- It turns a toy's key back after each use and keeps a latch closed.
- Datum: the key's axis; outward, toward the child's hand, is positive. Angles run anticlockwise as seen by the child.
- The shaft is 5 mm across. Free length on it is from 0.6 to 5.3.
- Fixed hold: a rib whose flat face is 3.6 mm from the axis, square to the 0° direction. It starts 3.6 mm to the 90° side of the axis and runs on that way.
- Moving hold: a 1.9 mm peg, 5.9 mm from the axis, from 3.5 to 5.3. It rests at 240°, and the child turns it clockwise to 180°.
- Torque: at least 3 N mm at rest and at most 20 N mm at full turn.
- Indoor use, many thousands of turns.
- 100,000 a year.

A torsion coil round the shaft fits the 4.7 mm of free length and needs no other guide. I use hard spring wire of 0.6 mm, coiled at 6.5 mm mean diameter with just over five turns at 0.66 mm pitch. The coil takes up about 4 mm.

Its rate is 0.21 N mm a degree. Fitted with 20° of preload it gives 4 N mm at rest, and after 60° more it gives 17 N mm. The wire then sees about 800 MPa in bending, moderate for hard-drawn spring wire.

The program draws the spring free, as it is to be wound: the rib's leg points to 90° and the peg's leg to 210°. At rest the peg holds its leg at 190°, and those 20° are the preload. Wound to the fitted shape, the spring would have none and give nothing at rest, where 3 N mm is needed.

The coil is left-handed, so the child's clockwise turn winds it tighter, the direction in which such a spring should work. It shrinks as it winds, but still clears the shaft by about 0.32 mm a side.

Both ends are plain straight legs, 7 mm to the rib and 5.2 mm to the peg. They need no hooks, so the spring just slides on along the shaft.

CAD program (CadQuery, mm):

```python
"""Key spring. Turns the key back."""

from math import acos, degrees
import cadquery as cq

RUN = 0.15
BOW_TURN = 60
HUB = (-4.6, 0.6)
SPRING_PEG_AT = 5.9
SPRING_PEG_R = 0.95
WIRE_D = 0.6
COIL_R = 3.25
COIL_PITCH = 0.66
COIL_TURNS = 5
SPRING_LEGS = (7, 5.2)
SPRING_PRELOAD = 20  # degrees that the peg winds the spring on from its free shape, with the key at rest
COIL_START = HUB[1] + RUN + WIRE_D / 2


def key_spring_path():
    """Centre line of the left-handed key spring, free: the leg for the torso's rib, the coils, the leg for the key's peg."""
    end = BOW_TURN + SPRING_PRELOAD + 180 + degrees(acos((COIL_R + WIRE_D / 2 + SPRING_PEG_R) / SPRING_PEG_AT))
    turns = COIL_TURNS + -end % 360 / 360
    coil = cq.Wire.makeHelix(
        COIL_PITCH, COIL_PITCH * turns, COIL_R, center=cq.Vector(0, 0, COIL_START), lefthand=True
    )
    start, stop = coil.positionAt(0), coil.positionAt(1)
    first, last = (
        cq.Vector(coil.tangentAt(at).x, coil.tangentAt(at).y, 0).normalized() * SPRING_LEGS[at] for at in (0, 1)
    )
    return [cq.Edge.makeLine(start - first, start), coil, cq.Edge.makeLine(stop, stop + last)]


first, coil, last = key_spring_path()
spring = cq.Workplane()
for run, end in ((first, 0), (coil, 0), (last, 1)):
    section = cq.Plane(origin=run.positionAt(0), normal=coil.tangentAt(end))
    spring = spring.union(cq.Workplane(section).circle(WIRE_D / 2).sweep(run, isFrenet=True))

result = spring
```
